- The upright, turning member that carries the boom of a truck sampler. Datum: its lower end; its axis is the slewing axis.
- Ends: a stub shaft enters each, with a spigot 75.9 mm in diameter and 50 mm long, and a collar that seats on the end face. The two faces are 1,823 mm apart.
- A welded bracket holds the lift cylinder's pin 612 mm up, 87 mm in front of the axis. A welded fork holds the boom's pivot 1,735 mm up, 125 mm in front.
- A fixed column stands 100 mm behind the axis.
- With the lift stalled, bending reaches 3.0 kN m near the lower bracket. Slewing adds 780 N m of torque.
- Outdoors; 40 needed each year.

Bending of 3.0 kN m and spigots of 75.9 mm point to a round tube a little larger than the spigots. Stock S355 tube of 88.9 × 8 mm has a section modulus of 37.8 cm³, so the stress is about 79 MPa. The torque adds only 10 MPa of shear. Its 44.5 mm radius leaves 56 mm to the column.

It is sawn to 1,823 mm. The tube's own bore is 72.9 mm and not true enough to locate a shaft, so each end is bored to 76 mm. That gives the spigot 0.1 mm of play and still leaves a 6.45 mm wall. The seats are 55 mm deep, 5 mm more than the spigots, so the collars meet the end faces first. A 0.5 mm lead-in helps the stubs enter.

The brackets are welded to the plain outside, which needs no machining.

The model, in CadQuery:

```python
"""Post."""

import cadquery as cq

POST_D, POST_Z0, POST_Z1 = 88.9, 1885, 3708
POST_WALL, POST_SEAT, POST_SEAT_L = 8, 76, 55  # both ends are bored for the stubs
LEAD_IN = 0.5

length, r = POST_Z1 - POST_Z0, POST_SEAT / 2
seat = (
    cq.Workplane("XZ")
    .polyline([(0, 0), (r + LEAD_IN, 0), (r, LEAD_IN), (r, POST_SEAT_L), (0, POST_SEAT_L + 0.6 * r)])
    .close()
    .revolve(360, (0, 0, 0), (0, 1, 0))
)

result = (
    cq.Workplane("XY")
    .circle(POST_D / 2)
    .circle(POST_D / 2 - POST_WALL)
    .extrude(length)
    .cut(seat)
    .cut(seat.mirror("XY", (0, 0, length / 2)))
)
```
